150,000 a year are needed of a pivot for the joints of a small cast aluminium clamp, three to each clamp.

Distances run from the front face of the lug that the pin crosses:
- The lug is 16.25 mm through. Its two cheeks have reamed 3.5 mm holes in line, with mouths opened to 3.8 mm.
- In one kind of joint the gap between the cheeks runs from 7.0 to 9.2 mm and holds a 2 mm link with a 3.65 mm hole.
- In the other it runs from 5.4 to 10.9 mm and holds a 5 mm eye with a 3.7 mm hole.
- Link and eye must turn freely; the pin itself must stay put for life.
- Neither end may stand proud, as gloves pass over it.
- It goes in from the front in one stroke, in either joint.
- Worst load: 1,050 N across the pin, at the link. Room air, up to 150 °C.

One pin serves both joints: a plain shank to turn on and a toothed end to hold. It is cut from 23MnB4 wire and pointed in one blow, then knurled, hardened and nickel-plated in bulk, with no grinding.

The shank is 3.52 mm, snug in the 3.5 mm holes and 0.13 mm free in the link. Ten straight teeth with crests at 3.75 mm cut into the front cheek and hold even if the shank's size scatters. They are 4 mm long and so end before the nearer gap at 5.4 mm. A 0.3 mm chamfer leads the other end in.

At 16 mm long and pressed flush in front, the pin ends 0.25 mm inside the back face.

Hardening is needed for bending. With each cheek carrying at its middle, the link puts 525 N × 4.1 mm on a 4.28 mm³ section, about 500 MPa.

The part in FreeCAD (millimetres):

```python
"""Pin."""

import math

import FreeCAD as App
import Part
from FreeCAD import Vector

HOLE_D = 3.5
PIN_D, PIN_L, PIN_CHAMFER = HOLE_D + 0.02, 16, 0.3  # snug in both cheeks
TEETH, TEETH_D, TEETH_ROOT_D = 10, HOLE_D + 0.25, 3.3
TEETH_L = 4

pin = Part.makeCylinder(PIN_D / 2, PIN_L - TEETH_L, Vector(0, 0, -PIN_L))
bottom_edge = min(pin.Edges, key=lambda e: e.CenterOfMass.z)
pin = pin.makeChamfer(PIN_CHAMFER, [bottom_edge])

# Straight knurl, as rolled: its crests cut into the front cheek
points = []
for k, d in enumerate((TEETH_ROOT_D, TEETH_D) * TEETH):
    a = math.radians(k * 180 / TEETH)
    points.append(Vector(d / 2 * math.cos(a), d / 2 * math.sin(a), -TEETH_L))
profile = Part.Face(Part.makePolygon(points + points[:1]))
knurl = profile.extrude(Vector(0, 0, TEETH_L))

result = pin.fuse(knurl).removeSplitter()
Part.show(result)
```
